- Carries the navigation computer of a mobile robot on soft mounts, so that floor shocks reach it damped.
- Datum: the computer's centre, x across and y forward.
- Computer: 130 (x) × 110 (y) × 50 high, 0.95 kg, with M3 threads underneath at x ±50, y ±40. Three plugs leave its rear face, 9 to 19 above its base.
- Four rubber buffers, 15 in diameter and 15 high, with M4 threads in their tops, stand at x ±52, y ±64.
- Other equipment stands from y 77 forward and from y −88 rearward.
- Indoor air with some dust; the computer has no fan of its own.
- 200 a year.

A 0.95 kg computer needs a stiff plate more than a strong one. I take 1.9 mm 5052 aluminium, cut by laser, and bend up a lip along each long side. The lips stand 14 mm high overall and stiffen the span between the buffers.

The tray is 140 mm wide, so the computer has about 3 mm to each lip. The front and rear stay open, which lets the plugs out at the back.

In y it measures 146 mm. That puts the four M4 buffer screws beyond the computer's ends, with about 5 mm between their heads and its case, so computer and tray can be lifted out together from above. It also leaves 4 mm to the equipment in front for movement on the rubber. The computer's own M3 screws come up from below, through plain holes.

The model, in build123d:

```python
"""Electronics tray, drawn where it stands in the robot: the computer's centre is at x -95, y 475, and its base at z 257.66."""

from build123d import *

HEAVY = 4.76
LIGHT = 1.9
LIGHT_R = 2
TUB_TOP = 236
DECK_Z = TUB_TOP + HEAVY
TRAY_W, TRAY_L, TRAY_AT, TRAY_LIP, MOUNT_H, MOUNT_PITCH = 140, 146, (-95, 475), 14, 15, (104, 128)
TRAY_Z = DECK_Z + MOUNT_H + LIGHT
COMPUTER = (TRAY_AT, (130, 110, 50), (100, 80))
CLEARANCE = {3: 3.4, 4: 4.5, 5: 5.5, 6: 6.6, 8: 9}
X, Y, Z = Vector(1, 0, 0), Vector(0, 1, 0), Vector(0, 0, 1)
UNDER = (Align.CENTER, Align.CENTER, Align.MAX)
CUT = Mode.SUBTRACT
SIDES = (-1, 1)


def aim(point, way=Z, across=None):
    """A place at point whose z points along way."""
    return Location(Plane(point, x_dir=across, z_dir=way))


def grid(pitch, centre=(0, 0)):
    return [(centre[0] + i * pitch[0] / 2, centre[1] + j * pitch[1] / 2) for j in SIDES for i in SIDES]


def level(points, z=0.0, way=Z):
    """Places at the height z, for screws whose heads look along way."""
    return [aim((x, y, z), way) for x, y in points]


def lifted(places, height):
    return [place * Pos(0, 0, height) for place in places]


def prism(sketch, start, end, plane=Plane.XY, mode=Mode.ADD):
    """Extrudes a flat sketch on plane from one offset to another."""
    plane = Plane(plane) if isinstance(plane, Location) else plane
    extrude(plane.offset(start) * sketch, amount=end - start, dir=plane.z_dir, mode=mode)


def bore(places, d, depth):
    with Locations(*places):
        Cylinder(d / 2, depth, align=UNDER, mode=CUT)


def clear(places, size, depth):
    bore(places, CLEARANCE[size], depth)


def bent(line, thickness, radius):
    """The section of a bent sheet: one face runs through the corners of line, and the metal lies to its left."""
    points = [Vector(*p) for p in line]
    normals = [(b - a).normalized().rotate(Axis.Z, 90) for a, b in zip(points, points[1:])]
    pairs = list(zip([normals[0], *normals], [*normals, normals[-1]]))
    others = [p + (m + n) * (thickness / (1 + m.dot(n))) for p, (m, n) in zip(points, pairs)]
    with BuildSketch() as section:
        Polygon(*points, *others[::-1], align=None)
        for p, q, (m, n) in list(zip(points, others, pairs))[1:-1]:
            outer, inner = (p, q) if m.cross(n).Z > 0 else (q, p)
            fillet(section.vertices().sort_by_distance(inner)[0], radius)
            fillet(section.vertices().sort_by_distance(outer)[0], radius + thickness)
    return section.sketch


ALONG_Y = Plane((0, 0, 0), X, -Y)  # sketches in x and z; offsets run toward -y
MOUNT_PLACES = level(grid(MOUNT_PITCH, TRAY_AT), DECK_Z)
TRAY_SCREWS = level(grid(COMPUTER[2], TRAY_AT), TRAY_Z)

(left, right), y, z = [TRAY_AT[0] + s * TRAY_W / 2 for s in SIDES], TRAY_AT[1], TRAY_Z - LIGHT
with BuildPart() as tray:
    prism(bent([(left, z + TRAY_LIP), (left, z), (right, z), (right, z + TRAY_LIP)], LIGHT, LIGHT_R), -y - TRAY_L / 2, TRAY_L / 2 - y, ALONG_Y)
    clear(lifted(MOUNT_PLACES, MOUNT_H + LIGHT), 4, LIGHT)
    clear(TRAY_SCREWS, 3, LIGHT)

result = tray.part
```
